The head of a small robot turns on one 6805 bearing, 25 x 37 x 7 mm, and this part joins the two. With the bearing's lower face as zero, the head's 2 mm thick deck rests at +13 mm and takes three M2.5 screws at 18.5 mm radius, 120° apart, one of them straight behind the axis; a fixed collar round the axis has a 33 mm bore and ends at +10 mm, and the turning ring outside is 46 mm inside, with a lug reaching in to 20.5 mm radius on the head's right; a servo horn on the axis, hub 7 mm, points its arm forward at -4.5 to -3 mm, tapering from 6 mm wide at the axis to 4 mm at 14 mm out, and must drive the head even slightly off axis; two cables, 3.6 and 2.6 mm, pass up beside the hub. Knocks bring 3.6 N·m, leaning 100 N down; 50 a year.

This journal must stay round and hold its size under a bearing, which a plastic one would not, so it is turned from 6061-T6. Journal, shoulder and groove are cut in one chucking and run true to each other.

The 25 mm journal goes right through the bearing, up to a 28.4 mm shoulder. A DIN 471 circlip holds it from below. A knock becomes a couple of about 3.6 / 0.0265 = 136 N between the two, all of it on metal.

The bore is 20 mm, which leaves 6.5 mm beside the horn's hub for the cables, and its mouths are rounded to spare them. The wall is 2.5 mm, and 1.95 mm at the groove.

A 4.7 mm slot in the front of the foot takes only the horn's arm, so the servo may stand slightly off the axis. The 45.6 mm flange is 2.5 mm thick, countersunk from below, with a flat that keys it to the lug.

The model, in CadQuery:

```python
"""Neck spindle. Carries the head. Its h6 journal goes right through the 6805 bearing, and the cables pass through its bore.
z = 0 lies 11.5 mm below the bearing's lower face; z points up and y forward."""

import cadquery as cq

WALL, GAP = 2, 0.2
RING = 50
NECK_HEIGHT = 26.5
BEARING_BORE = 25
BEARING_WIDTH = 7
INNER_LAND = 28.4
BEARING_FOOT = 11.5
BEARING_TOP = BEARING_FOOT + BEARING_WIDTH
SPINDLE_FOOT = 6.5
SPINDLE_FLANGE_FOOT = 22
DECK_FOOT = NECK_HEIGHT - WALL
PASSAGE = 20
PASSAGE_MOUTH = 1
REBATE = 40
LUG_INSIDE, SPINDLE_FLANGE = REBATE / 2 + 0.5, RING - 2 * (WALL + GAP)
SPINDLE_FLAT, JOURNAL_LEAD_IN, EDGE_BREAK = LUG_INSIDE - GAP, 0.5, 0.3
CIRCLIP_GROOVE = (23.9, 1.3)
CIRCLIP_THICKNESS = 1.2
CIRCLIP_FOOT = BEARING_FOOT - CIRCLIP_THICKNESS
HEAD_SCREW_RADIUS = 18.5
SERVO_FOOT = -25
HORN_TOP = 33.5
HORN_SLOT, HORN_HEADROOM, HORN_LEAD_IN = 4.7, 0.5, 0.8
HORN_SLOT_TOP = SERVO_FOOT + HORN_TOP + HORN_HEADROOM
CLEARANCE = {1.6: 1.9, 2: 2.4, 2.5: 2.9}
COUNTERSINK = 5.6

journal = (
    cq.Workplane("XY", origin=(0, 0, SPINDLE_FOOT))
    .circle(BEARING_BORE / 2)
    .extrude(DECK_FOOT - SPINDLE_FOOT)
    .faces("<Z")
    .edges()
    .chamfer(JOURNAL_LEAD_IN)
)
land = (
    cq.Workplane("XY", origin=(0, 0, BEARING_TOP))
    .circle(INNER_LAND / 2)
    .extrude(DECK_FOOT - BEARING_TOP)
)
flange = (
    cq.Workplane("XY", origin=(0, 0, SPINDLE_FLANGE_FOOT))
    .circle(SPINDLE_FLANGE / 2)
    .extrude(DECK_FOOT - SPINDLE_FLANGE_FOOT)
    .faces("|Z")
    .edges()
    .chamfer(EDGE_BREAK)
)
spindle = (
    journal.union(land)
    .union(flange)
    .cut(cq.Workplane("XY").circle(PASSAGE / 2).extrude(2 * NECK_HEIGHT))
    .edges(cq.selectors.RadiusNthSelector(0))
    .fillet(PASSAGE_MOUTH)
)

# Groove for the DIN 471 circlip
groove = (
    cq.Workplane("XY", origin=(0, 0, CIRCLIP_FOOT))
    .circle(INNER_LAND / 2)
    .circle(CIRCLIP_GROOVE[0] / 2)
    .extrude(CIRCLIP_GROOVE[1])
)

# The slot takes the horn's arm only, so that the servo may stand slightly off the axis without binding.
slot = (
    cq.Workplane("XZ")
    .polyline([
        (-HORN_SLOT / 2 - HORN_LEAD_IN, SPINDLE_FOOT),
        (HORN_SLOT / 2 + HORN_LEAD_IN, SPINDLE_FOOT),
        (HORN_SLOT / 2, SPINDLE_FOOT + HORN_LEAD_IN),
        (HORN_SLOT / 2, HORN_SLOT_TOP),
        (-HORN_SLOT / 2, HORN_SLOT_TOP),
        (-HORN_SLOT / 2, SPINDLE_FOOT + HORN_LEAD_IN),
    ])
    .close()
    .extrude(-BEARING_BORE)
)
flat = cq.Workplane("XY", origin=(SPINDLE_FLAT, 0, SPINDLE_FLANGE_FOOT)).box(
    RING, RING, NECK_HEIGHT, centered=(False, True, True)
)

result = (
    spindle.cut(groove)
    .cut(slot)
    .cut(flat)
    .copyWorkplane(cq.Workplane("YX", origin=(0, 0, SPINDLE_FLANGE_FOOT)))
    .polarArray(HEAD_SCREW_RADIUS, 60, 360, 3)
    .cskHole(CLEARANCE[2.5], COUNTERSINK, 90)
)
```
